Background: falling trays land on a roller table, against an upright backstop at its end. This part crosses the table there, spaces its two side rails and holds the backstop.

Take the middle of the table as datum.
- Side rails: 3 mm stainless plates with inner faces 819.2 mm apart, each with one 9 mm hole for the part's end.
- Backstop: a 5 mm plate standing against the part's inward face, with 6.6 mm holes at 90, 130 and 170 mm to one side.
- End roller: 48.3 mm in diameter and as wide as the table, its axis 55.5 mm inward from the part's axis and 10 mm above it. It stays in place when the backstop comes off.
- A tray or a hand pushes the backstop with up to 50 N, 300 mm above the part.
- The backstop must come off from the table's side with one key.
- 30 a year.

The backstop needs a flat face to stand against; on a round bar it would touch along a line and rock. I use 25.4 mm square 6061 bar, sawn to 819.2 mm so that its ends set the rails' distance.

Each end has an M8 thread 20 mm deep for a screw through the rail. Three M6 threads go across the bar at 90, 130 and 170 mm, so no nut has to be held behind it. But the end roller leaves only 55.5 − 12.7 − 5 − 24.2 = 13.6 mm in front of the plate, too little for the short arm of a common 4 mm hexagon key, about 25 mm. Socket screws would therefore miss the need, so I hold the backstop with three hexagon-head M6 × 12 screws, turned from above with one 10 mm open spanner. Backed out of the bar, their heads stand 7 + 4 = 11 mm off the plate, so it lifts out past the roller with them. The screws are bought; the model below is the bar alone.

The push makes 50 N × 0.3 m = 15 N·m. Pivoting on the bar's edge, 12.7 mm from the screws, that is about 390 N a screw, which M6 takes easily. Bending of the bar itself is 50 × 819 / 4 = 10 N·m, about 4 MPa. The push also tries to turn the bar, with about 10 N·m at the nearer end. Only the clamping of the single M8 screw resists that, so it is to be tested.

CAD program (build123d, mm):

```python
"""End bar. From the middle of the bar, x runs across the table, y up and z inward, toward the rollers."""

from functools import cache
from build123d import *

UP = (0, 0, 1)
FORE = (1, 0, 0)
AFT = (-1, 0, 0)
PITCH = {4: 0.7, 5: 0.8, 6: 1, 8: 1.25, 10: 1.5, 16: 1.5, 18: 1, 20: 2.5, 22: 1.5}
TUBE = 50.8
HALF = TUBE / 2
FRAME_D = 438
INNER_D = FRAME_D - HALF
BAR = 25.4
TABLE_RAIL_T = 3
BACKSTOP_HOLES = (90, 130, 170)  # M6, for hexagon-head screws M6 x 12: the end roller leaves no room for a hexagon key


def block(x, y, z, mode=Mode.ADD):
    """A box between two values on each axis."""
    with Locations(tuple(sum(ends) / 2 for ends in (x, y, z))):
        Box(*(abs(b - a) for a, b in (x, y, z)), mode=mode)


def rounds(d, length, points, along, mode=Mode.ADD):
    """Cylinders that start at the points."""
    with Locations(*(Plane(p, z_dir=along) for p in points)):
        Cylinder(d / 2, length, align=(Align.CENTER, Align.CENTER, Align.MIN), mode=mode)


def drill(d, depth, points, along):
    rounds(d, depth, points, along, Mode.SUBTRACT)


def through(d, t, points):
    """Holes through a plate of thickness t that lies about z = 0."""
    drill(d, t, [(x, y, -t / 2) for x, y in points], UP)


def tap(d, depth, points, along):
    """Blind threads, with the tap drill's run-out and point."""
    core, end = d - PITCH[d], depth + 3 * PITCH[d]
    drill(d, depth, points, along)
    drill(core, end, points, along)
    with Locations(*(Plane(Vector(p) + Vector(along) * end, z_dir=along) for p in points)):
        Cone(core / 2, 0, 0.3 * core, align=(Align.CENTER, Align.CENTER, Align.MIN), mode=Mode.SUBTRACT)


def about(middle, size):
    return middle - size / 2, middle + size / 2


def tap_both_ends(length):
    tap(8, 20, [(-length / 2, 0, 0)], FORE)
    tap(8, 20, [(length / 2, 0, 0)], AFT)


@cache
def make_end_bar():
    length = 2 * (INNER_D - TABLE_RAIL_T)
    with BuildPart() as p:
        block(about(0, length), about(0, BAR), about(0, BAR))
        tap_both_ends(length)
        through(6, BAR, [(x, 0) for x in BACKSTOP_HOLES])
    return p.part


result = make_end_bar()
```
